A pool cleaner must right itself as it sinks, so it needs lift high up under its top cover. Two floats do this, each giving at least 1 N net of its own weight, down to 3 m in chlorinated water. Each is held by a tube that hangs from the cover: 13 mm across, slightly slimmer at its end, and 30 mm long below four ribs that stop the float. Around the tube's axis there is room for 50 mm across the cleaner and 54 mm along it, and for 75 mm down from the ribs. The float has to stay put when the cleaner is turned over. Yearly need: 40,000.

One newton of lift takes a little over 100 cm³ of something very light that doesn't soak up water. I use closed-cell foam, expanded in a shut mould, which gives a skin and the finished shape in one step.

The block is 44 x 48 mm at the top and 66 mm high, with 5 mm corners and 1° of draft. Less its hole, it has about 128 cm³. At roughly 0.05 g/cm³ it weighs 6 g, so the net lift is about 1.2 N at the surface. At 3 m the water presses with 0.3 bar more. A very soft foam, in which only the gas resists, would shrink there to about 99 cm³ and give just 0.9 N. So the foam must be stiff enough to lose no more than 10% of its volume at that depth, which leaves about 1.07 N.

A blind hole, 11.6 mm across at its mouth, takes the tube. It is about 1.4 mm tighter than the tube, so the foam grips it by friction and needs no glue or clip. The hole is 32 mm deep, 2 mm more than the tube, so that the block seats on the four ribs and not on the tube's end.

The model, in CadQuery:

```python
"""Top float, one of two under the top cover, whose lift rights the cleaner as it sinks. z = 0 at its top, which seats on the tube's four ribs."""

import cadquery as cq

DRAFT, LEAST_DRAFT = 1, 0.55  # degrees, on moulded faces; the least on ribs, bosses and bores
TOP_FLOAT = (44, 48, 66)
FLOAT_PEG = (13, 30)

wide, long, high = TOP_FLOAT
block = (
    cq.Workplane("XY")
    .placeSketch(cq.Sketch().rect(wide, long).vertices().fillet(5))
    .extrude(-high, taper=DRAFT)
    .faces(">Z")
    .workplane(origin=(0, 0, 0))
    .circle((FLOAT_PEG[0] - 1.4) / 2)
    .cutBlind(-FLOAT_PEG[1] - 2, taper=LEAST_DRAFT)
)

result = block
```
